Design the last gear in a toy robot's drive, the one that turns the wheel's axle.

Datum z = 0 is the gear's inner face. The case's floor is at z -0.45 and its lid at 7.65; the gear must also locate the axle between them. The axle is 2 mm steel, with a knurl of 2.15 from z 1.15 to 6.15 and a 3 mm shoulder at 7.5. The driving pinion is nylon, with 10 teeth of module 0.5 shifted by +0.25. It lies 10 mm from the axle and spans z -0.25 to 2.75. On the same pin runs a larger wheel, 14.75 across, from z 2.75 to 4.75. The chamber's radius is 8.6.

The ratio is 3 to 1 at about 120 rpm. A clutch limits the torque to 0.1 N m. Volume: 120,000 a year. The inside is greased.

Thirty teeth give the ratio and the centre distance: 0.5 x (10 + 30) / 2 = 10 mm. They are shifted by -0.25 to suit the pinion. At 0.1 N m the teeth carry 0.1 / 0.0075 = 13 N. Over a width of 2.5 that is about 30 MPa at a rounded root, which moulded acetal bears. For that the roots have a radius of 0.2. The weakest section is then 0.86 thick and lies 0.68 below the load at the pitch circle, which gives 6 x 13.3 x 0.68 / (2.5 x 0.86 x 0.86) = 29 MPa in bending. Sharp roots would miss this: only 0.79 thick and 0.75 below the load, they would bear 6 x 13.3 x 0.75 / (2.5 x 0.79 x 0.79) = 38 MPa, and the sharp corners would raise it further. The pinion's tips clear the radius by about 0.1. Acetal also runs well against the nylon pinion. The width stops 0.25 short of the large wheel beside it.

That wheel comes within 2.6 mm of the axle's centre, so the hub can be only 4.6 across. To make up for its thin wall it is long, 7.8 mm, and covers the whole knurl. The bore is 1.94, a press fit on the shank, with a lead-in for pressing.

The same hub sets the axle's place. It is pressed up to the shoulder, and its ends leave 0.15 to floor and lid. The mould parts at the gear's face.

The part in build123d (millimetres):

```python
"""Output gear."""

import math
from functools import cache
from build123d import *

LEAD_IN = 0.3
SHAFT = 2
SHAFT_GRIP = 0.06
MODULE, SHIFT, BACKLASH = 0.5, 0.25, 0.08
OUTPUT_TEETH = 30
ROOT_R = 0.2      # at the foot of each tooth; a sharp corner there would be overloaded
CASE_DEPTH = 8.1
GEAR_FACE = 2
END_PLAY = 0.15


def spot(axis, u, v, h):
    """The point at h along an axis, with u and v on the other two."""
    return Vector({"x": (h, u, v), "y": (u, h, v), "z": (u, v, h)}[axis])


def polar(r, angle):
    return r * math.cos(math.radians(angle)), r * math.sin(math.radians(angle))


def turned(axis, u, v, profile):
    """A profile of (radius, h) revolved about a line along the axis."""
    face = Face(Wire.make_polygon([spot(axis, u + r, v, h) for r, h in profile]))
    return Solid.revolve(face, 360, Axis(spot(axis, u, v, 0), spot(axis, 0, 0, 1)))


def bore(axis, u, v, d, mouth, end):
    """A plain hole with a lead-in at its mouth."""
    r, lead_in = d / 2, math.copysign(LEAD_IN, end - mouth)
    return turned(axis, u, v, [(0, mouth), (r + LEAD_IN, mouth), (r, mouth + lead_in), (r, end), (0, end)])


def cut(*tools):
    add(list(tools), mode=Mode.SUBTRACT)


def teeth(count, shift):
    """The face of a 20 degree involute gear, with a tooth on its x axis."""
    pitch, angle = MODULE * count / 2, math.radians(20)
    base, tip, root = pitch * math.cos(angle), pitch + MODULE * (1 + shift), pitch - MODULE * (1.25 - shift)
    involute = lambda a: math.tan(a) - a
    at_pitch = (MODULE * (math.pi / 2 + 2 * shift * math.tan(angle)) - BACKLASH / 2) / (2 * pitch)
    half = lambda r: math.degrees(at_pitch + involute(angle) - involute(math.acos(min(base / r, 1))))
    low, edges = max(base, root), []
    flank = [low, (low + tip) / 2, tip]
    for k in range(count):
        centre, following = 360 * k / count, 360 * (k + 1) / count
        up, down = ([polar(r, centre + s * half(r)) for r in flank] for s in (-1, 1))
        gap = [down[0], polar(root, centre + half(low)), polar(root, following - half(low)), polar(low, following - half(low))]
        gap = gap if low > root else gap[::3]
        edges += [Edge.make_three_point_arc(*up), Edge.make_line(up[2], down[2]), Edge.make_three_point_arc(*down[::-1]), *map(Edge.make_line, gap, gap[1:])]
    return Face(Wire(edges))


OUTPUT_FACE, OUTPUT_HUB = GEAR_FACE + 0.5, (-0.3, CASE_DEPTH - 2 * END_PLAY - 0.3)


@cache
def make_output_gear():
    back, front = OUTPUT_HUB
    face = teeth(OUTPUT_TEETH, -SHIFT)
    roots = face.vertices().sort_by(SortBy.DISTANCE)[:2 * OUTPUT_TEETH]      # the innermost corners, two to a gap
    with BuildPart() as part:
        extrude(face.fillet_2d(ROOT_R, roots), OUTPUT_FACE, dir=(0, 0, 1))
        with BuildSketch(Plane.XY.offset(back)):
            Circle(2.3)
        extrude(amount=front - back)
        cut(bore("z", 0, 0, SHAFT - SHAFT_GRIP, front, back))
    return part.part


result = make_output_gear()
```
